- Clamps the outer rings of a drive screw's bearing pair in its housing. All lengths run from the outer ring's end face.
- Outer ring: 17 mm outside with a 0.3 mm chamfer, 14.64 mm bore at this face. Balls and inner ring turn inside it and may not be touched.
- Housing: M18 x 0.75 thread up to 3.2 mm, then an 18.4 mm bore, open to the motor side, which is the only way in.
- A locknut, 11.1 mm over its corners, sits on the screw from 1.5 to 5.5 mm. It turns with the screw, and both are fitted after this part. Its set screw, at 3.8 mm, is reached from the side.
- Thrust: up to 1.65 kN when the table is forced against its stop.
- Greased surroundings; 300 pieces a year.

The thrust goes through a narrow ring of contact, between the outer ring's 14.64 mm bore and its chamfer, 16.4 mm across, which the 16.6 mm nose just covers. That is 43 mm², so 1.65 kN gives 38 MPa. A recess 14.6 mm across and 0.5 mm deep keeps the rest of the face off the balls and the inner ring.

The part is turned from 303 bar, with nose, bore and thread in one chucking so that the face is square to the thread. It is 3.1 mm long: it ends inside the housing's thread and leaves the key's way to the locknut's set screw open.

It must be tightened from the motor side down a bore barely wider than the thread. An internal hexagon, broached to 12.1 mm, takes a plain 12 mm key, as the screw is not yet in. The 12.3 mm bore lets the locknut turn inside it, with 0.6 mm outside its corners.

The model, in OpenSCAD:

```openscad
// Bearing retainer. M18 x 0.75 ring that clamps the outer rings; a 12 mm hex key turns it

$fn = 96;
eps = 0.01;

RING_THREAD = 18;
RETAINER_L = 3.1;
RETAINER_NOSE = 0.7;
RETAINER_NOSE_D = 16.6;
RETAINER_AF = 12.1;
RETAINER_BORE = 12.3;
RETAINER_RECESS = 14.6;
RETAINER_RECESS_DEPTH = 0.5;

r = RING_THREAD / 2;
edge = (RING_THREAD - RETAINER_NOSE_D) / 2;

// Revolves (radius, z) points about z.
module turned(outline) {
    rotate_extrude()
        polygon(outline);
}

module retainer() {
    difference() {
        turned([
            [RETAINER_RECESS / 2, 0],
            [RETAINER_NOSE_D / 2, 0],
            [RETAINER_NOSE_D / 2, RETAINER_NOSE - edge / 2],
            [r, RETAINER_NOSE + edge / 2],
            [r, RETAINER_L],
            [RETAINER_BORE / 2, RETAINER_L],
            [RETAINER_BORE / 2, RETAINER_RECESS_DEPTH],
            [RETAINER_RECESS / 2, RETAINER_RECESS_DEPTH]
        ]);
        translate([0, 0, -eps])
            cylinder(r = RETAINER_AF / 2 / cos(30), h = RETAINER_L + 2 * eps, $fn = 6);
    }
}

retainer();
```
